A car remote key's electronics must stay dry while four buttons press their switches. Design the flexible piece that does both.

Coordinates: x from the key's nose (rear negative), y from the centreline, z from the back. The module's walls follow these corners, mirrored in y: (-8.8, 4.2), (-12, 7.1), (-20.2, 7.1), (-23.5, 15.3), (-32.5, 14.1), (-40.4, 6.8).

The tray's wall and the circuit board's top both lie at z = 6.1; the board's edge is 1.25 inside the outline and needs holding down. The lid's wall, 1 thick, comes down to z = 8.7, and its deck's underside is at 9.2, with Ø4 holes over the switches at (-15.7, 0), (-27.2, ±9) and (-36, 0). Plungers top out at z = 8.2 and sink 0.25. Button stems, Ø3, rest at z = 9.9, travel 1.1 and must be pushed back up. Nothing may press a switch at rest. -20 to +60 °C.

Silicone of 50 Shore A stays soft over the whole temperature range. It is compression moulded, with the flash at the flange's outer edge, away from the seal face.

The flange lies in the joint between tray and lid. It is 2.1 mm thick and carries a bead 0.5 mm wide, 3.1 mm high in all, centred under the lid's wall. The joint closes to 8.7 - 6.1 = 2.6 mm, which squeezes the full height by 16 %. A narrow bead needs less force than a full-width rim.

Inside the flange a 0.6 mm skirt stands on the board's edge and holds it down. A 0.5 mm skin spans the top.

Over each switch is a pad, Ø3.2 and 1.4 mm thick, its top at z = 10.1. The stem rests 0.2 mm into it, and 0.3 mm still remains above the plunger. At full travel the pad gives 1.1 + 0.2 - 0.5 - 0.25 = 0.55 mm, so it absorbs the overtravel.

The model, in FreeCAD:

```python
"""Membrane."""

import FreeCAD as App
import Part
from FreeCAD import Vector

PLAY = 0.1
INSIDE_R = 0.25
LOCK, UNLOCK, BOOT = (-15.7, 0), (-27.2, 9), (-27.2, -9)
SWITCH_AT = [LOCK, UNLOCK, BOOT, (-36, 0)]  # the last stands 1 clear of the membrane's skirt
MODULE = [(-8.8, 4.2, 2.5), (-12, 7.1, 2.5), (-20.2, 7.1, 1.2), (-23.5, 15.3, 3), (-32.5, 14.1, 3), (-40.4, 6.8, 2.5)]
CASE_WALL = 1
DECK_Z = 9.2
BOARD_Z = 5.3
BOARD_T = 0.8
BOARD_TOP = BOARD_Z + BOARD_T
SEAL_T, BEAD_W, BEAD_H = 2.1, 0.5, 3.1
SKIRT_INSET = CASE_WALL + PLAY
SKIRT_T = 0.6
SKIN_T = 0.5
PAD_D = 3.2
PAD_T = 1.4
SKIN_Z = DECK_Z - SKIN_T


def outline(half, inset=0):
    """A figure with round corners, symmetric about the blade's axis, drawn on the board."""
    ring = half + [(x, -y, r) for x, y, r in half[::-1]]
    points = [Vector(x, y, BOARD_TOP) for x, y, r in ring]
    up = Vector(0, 0, 1)
    corners = []
    for k, at in enumerate(points):
        r = ring[k][2]
        come = (at - points[k - 1]).normalize()
        go = (points[(k + 1) % len(points)] - at).normalize()
        inward = up.cross(come + go) * (1 / (1 + come.dot(go)))
        turn = 1 if come.cross(go).z > 0 else -1
        centre = at + inward * (turn * r)
        reach = turn * r - inset  # the corner's radius, negative in a hollow corner
        corners.append([centre - v.normalize() * reach for v in (up.cross(come), inward, up.cross(go))])
    edges = []
    for k, (start, middle, end) in enumerate(corners):
        edges.append(Part.LineSegment(corners[k - 1][2], start).toShape())
        edges.append(Part.Arc(start, middle, end).toShape())
    return Part.Face(Part.Wire(edges))


def round_top(solid):
    """The solid with the edges of its top face rounded."""
    top = max(solid.Faces, key=lambda face: face.CenterOfMass.z)
    return solid.makeFillet(INSIDE_R, top.Edges)


# the skirt stands on the board's edge
skirt = round_top(outline(MODULE, SKIRT_INSET).extrude(Vector(0, 0, DECK_Z - BOARD_TOP)))
seal = outline(MODULE, PLAY).extrude(Vector(0, 0, SEAL_T))

# sealing bead under the lid's wall
bead = (
    outline(MODULE, (CASE_WALL - BEAD_W) / 2)
    .cut(outline(MODULE, (CASE_WALL + BEAD_W) / 2))
    .extrude(Vector(0, 0, BEAD_H))
)

room = round_top(outline(MODULE, SKIRT_INSET + SKIRT_T).extrude(Vector(0, 0, SKIN_Z - BOARD_TOP)))

# the pads take up tolerances and overtravel
pads = [Part.makeCylinder(PAD_D / 2, PAD_T, Vector(x, y, SKIN_Z)) for x, y in SWITCH_AT]

result = skirt.fuse([seal, bead]).cut(room).fuse(pads).removeSplitter()
Part.show(result)
```
